Each robot ships with a teaching rod, 800 a year. You are designing the block between the robot's flange and the rod's holder.

Datum: the flange's face and axis.
- The flange is to ISO 9409-1-31.5-4-M5: a 40 mm spigot, four M5 threads 10 mm deep on a 31.5 mm circle at 0, 90, 180 and 270 degrees, and a 5 mm pin at 45 degrees on the same circle, standing 5 mm out. Behind the face, the spigot is free for 4 mm before a ring 66 mm across begins.
- The holder is pressed in on the axis from the front. Its shank is 14.05 mm across and 9.5 long, under an 18 mm collar that must seat 46 mm from the flange's face.

In a bump the last axis can turn with 12 N m. Users hold the tool by hand and see it all day, so no sharp edges. Keep it under 0.5 kg.

The tool must run true to the flange, so both ends need accurate bores in one solid piece. It is milled from a block of 6061-T6, half from each end, and painted.

The body is 57 mm square with 10 mm corners and 4 mm rounded ends. Round the flange's spigot it leaves 8 mm of metal at the bore's floor and 4 mm at the back end, where the rounding and the bore's lead-in thin it. It weighs about 0.38 kg. At the back a 40 mm bore, 2 mm deep, takes the spigot and leaves 2 mm to the ring behind. A 5.1 mm hole, 6 mm deep, receives the pin and fixes the angle.

Four M5x40 screws come in from the front through counterbores 13 mm deep. With 33 mm under their heads they enter the flange by 7 mm. At about 6 kN each they hold 4 × 6,000 × 0.15 × 0.0158 = 57 N m by friction, well over 12.

The holder's bore is 14 mm H7 and 10 deep, so the collar seats before the shank bottoms. Left square, the counterbores' four rims would be sharp where a hand can touch them, so each has a 0.3 mm chamfer. With it they stay 1.7 mm clear of the collar.

CAD program (FreeCAD, mm):

```python
"""Tool body. z runs along the axis toward the holder, from the wrist centre, which lies 72 mm behind the flange's face."""

import math
import FreeCAD as App
import Part
from FreeCAD import Vector

FLANGE_Z = 72  # wrist centre to the tool face
LEAD = 0.5  # lead-in chamfer
EDGE_BREAK = 0.3  # chamfer on the rims that a hand can touch
CLEAR = {3: 3.4, 4: 4.5, 5: 5.5, 10: 11}
ISO_PCD = 31.5
ISO_SPIGOT = 40
ISO_M = 5
ISO_PIN = (5, 10)
TOOL_W, TOOL_H, TOOL_R, TOOL_EDGE, TOOL_PILOT = 57, 46, 10, 4, 2
HOLDER_SHANK = (14, 10)
UP, DOWN = Vector(0, 0, 1), Vector(0, 0, -1)


def polar(r, angle):
    return r * math.cos(math.radians(angle)), r * math.sin(math.radians(angle))


def ring(pcd, count, start=None):
    """A bolt circle; the holes straddle the x axis unless the first one's angle is given."""
    return [polar(pcd / 2, (180 / count if start is None else start) + k * 360 / count) for k in range(count)]


def bore(z, d, depth, into):
    """A round seat, bored to H7, with a lead-in."""
    mouth = Vector(0, 0, z)
    seat = Part.makeCylinder(d / 2, depth, mouth, into)
    return seat.fuse(Part.makeCone(d / 2 + LEAD, d / 2, LEAD, mouth, into))


def drilled(z, points, d, depth, into):
    return [Part.makeCylinder(d / 2, depth, Vector(x, y, z), into) for x, y in points]


ISO_HOLES, ISO_PIN_AT = ring(ISO_PCD, 4, 0), [polar(ISO_PCD / 2, 45)]
TOOL_GRIP = 33
TOOL_END = FLANGE_Z + TOOL_H

back, front = FLANGE_Z - TOOL_PILOT, TOOL_END
middle = (back + front) / 2
body = Part.makeBox(TOOL_W, TOOL_W, front - back, Vector(-TOOL_W / 2, -TOOL_W / 2, back))
body = body.makeFillet(TOOL_R, [e for e in body.Edges if abs(e.CenterOfMass.z - middle) < 1])
body = body.makeFillet(TOOL_EDGE, [e for e in body.Edges if abs(e.CenterOfMass.z - middle) > 1])

# ISO 9409-1 spigot
body = body.cut(bore(back, ISO_SPIGOT, TOOL_PILOT, UP))

# tool pin
body = body.cut(drilled(FLANGE_Z, ISO_PIN_AT, ISO_PIN[0] + 0.1, ISO_PIN[1] / 2 + 1, UP))

# screw heads and their rims
body = body.cut(drilled(front, ISO_HOLES, 9.5, TOOL_H - TOOL_GRIP, DOWN))
body = body.cut([Part.makeCone(9.5 / 2 + EDGE_BREAK, 9.5 / 2, EDGE_BREAK, Vector(x, y, front), DOWN)
                 for x, y in ISO_HOLES])

# tool screws
body = body.cut(drilled(FLANGE_Z + TOOL_GRIP, ISO_HOLES, CLEAR[ISO_M], TOOL_GRIP, DOWN))

# holder
body = body.cut(bore(front, *HOLDER_SHANK, DOWN))

result = body.removeSplitter()
Part.show(result)
```
